This body hangs a laser cutter on its tilt axis and turns the 30 mm beam from that level axis down into the cutter's upright one. The datum is where the two meet. The tilt shaft's flange lies 50 mm to the rear, with a 43.96 mm pilot and M5 threads at ±33 × ±33 mm. A 90 mm crash plate lies 50 mm below, with the same pilot and three M4 screws on a 68 mm circle. A mirror holder seats 28 mm from the datum at 45°: 53.9 mm spigot, 54 × 1.5 O-ring, 76 mm flange, four M4 on a 66 mm circle. A hose clamp needs two M6 threads, 26 mm apart, on the front, 33 mm down. A switch stands 2.2 mm out of the crash plate, 27 mm to one side, and its lead must leave sideways. A lanyard needs an M4 thread. Peak torque is 25 N·m. Twenty a year.

The motor has to swing this part, so it is aluminium 6061-T6. I saw it from 90 mm plate, which already gives the width of the crash plate, and mill only the four cut sides to 100 × 100 mm.

A 45° cut across the upper front corner makes the mirror's seat, 85 × 90 mm, enough for the 76 mm flange. Its 54 mm bore has a shallow recess for the O-ring and meets two 44 mm bores, which pass the beam and take both pilots.

Four M5 screws go in from the front through deep counterbores that leave 20 mm under the heads. Peak torque puts only 25 / (4 × 0.0467) = 134 N on each. The upper two open into the mirror's face, so they are tightened before the mirror goes in.

A 6 mm wide groove in the underside leads the switch cable out. The clamp and lanyard threads are blind.

The model, in CadQuery:

```python
"""Tilt block."""

import math
import cadquery as cq


def circle(d, count, start=0):
    """Points on a bolt circle."""
    angles = [math.radians(start + 360 * k / count) for k in range(count)]
    return [(d / 2 * math.cos(a), d / 2 * math.sin(a)) for a in angles]


PITCH = {4: 0.7, 6: 1}
CLEAR = {5: 5.5}  # ISO 273 medium
COUNTERBORE = {5: 9.5}
MIRROR_SEAT = 28
MIRROR_PLUG = 54
MIRROR_HOLES = circle(66, 4)
TILT_HALF, TILT_SIDE, TILT_BORE, TILT_HOLES = 50, 45, 44, 33
CRASH_SCREWS = circle(68, 3, -30)  # seen from below
CRASH_SWITCH_Y = 27
SWITCH_GROOVE = (6, 10)  # its lead's way out of the tilt block
LANYARD_AT = (-22, -15)
LOOP_CLAMP_HOLES = [(-13, 0), (13, 0)]
TILT_CLAMP_Z = -33
O_RING = (1.5, 1.2)
MIRROR_GLAND = MIRROR_PLUG + 2 * O_RING[0] + 0.4
TILT_SINK = 2 * TILT_HALF - 20

# Each plane looks out of the block
seat_offset = MIRROR_SEAT / math.sqrt(2)
FRONT_MIRROR = cq.Plane(origin=(-seat_offset, 0, seat_offset), xDir=(0, 1, 0), normal=(-1, 0, 1))
BACK = cq.Plane(origin=(-TILT_HALF, 0, 0), xDir=(0, 1, 0), normal=(-1, 0, 0))
TILT_CLAMP_AT = cq.Plane(origin=(-TILT_HALF, 0, TILT_CLAMP_Z), xDir=(0, 1, 0), normal=(-1, 0, 0))
BOTTOM = cq.Plane(origin=(0, 0, -TILT_HALF), xDir=(1, 0, 0), normal=(0, 0, -1))
SIDE = cq.Plane(origin=(0, -TILT_SIDE, 0), xDir=(1, 0, 0), normal=(0, -1, 0))


def tap(body, plane, points, d, depth):
    """Blind threads; the core hole goes three pitches further."""
    return (
        body.copyWorkplane(cq.Workplane(plane))
        .pushPoints(points)
        .hole(d, depth)
        .pushPoints(points)
        .hole(round(d - PITCH[d], 1), depth + 3 * PITCH[d])
    )


def make_tilt_block():
    body = (
        cq.Workplane("XY")
        .box(2 * TILT_HALF, 2 * TILT_SIDE, 2 * TILT_HALF)
        .copyWorkplane(cq.Workplane(BACK))
        .rarray(2 * TILT_HOLES, 2 * TILT_HOLES, 2, 2)
        .cboreHole(CLEAR[5], COUNTERBORE[5], TILT_SINK)
    )

    # The bore and the threads for the mirror holder
    seat = cq.Workplane(FRONT_MIRROR)
    body = body.cut(seat.rect(400, 400).extrude(200))
    body = body.cut(seat.circle(MIRROR_PLUG / 2).extrude(-(MIRROR_SEAT + 1)))
    body = body.cut(seat.circle(MIRROR_GLAND / 2).extrude(-O_RING[1]))
    body = tap(body, FRONT_MIRROR, MIRROR_HOLES, 4, 10)

    body = body.cut(cq.Workplane("YZ").circle(TILT_BORE / 2).extrude(TILT_HALF))
    body = body.cut(cq.Workplane("XY").circle(TILT_BORE / 2).extrude(-TILT_HALF))

    body = tap(body, BOTTOM, CRASH_SCREWS, 4, 8)
    groove = (
        cq.Workplane("XY", origin=(0, TILT_SIDE, -TILT_HALF))
        .slot2D(2 * (TILT_SIDE - CRASH_SWITCH_Y) + SWITCH_GROOVE[0], SWITCH_GROOVE[0], 90)
        .extrude(SWITCH_GROOVE[1])
    )
    body = body.cut(groove)
    body = tap(body, SIDE, [LANYARD_AT], 4, 10)
    return tap(body, TILT_CLAMP_AT, LOOP_CLAMP_HOLES, 6, 12)


result = make_tilt_block()
```
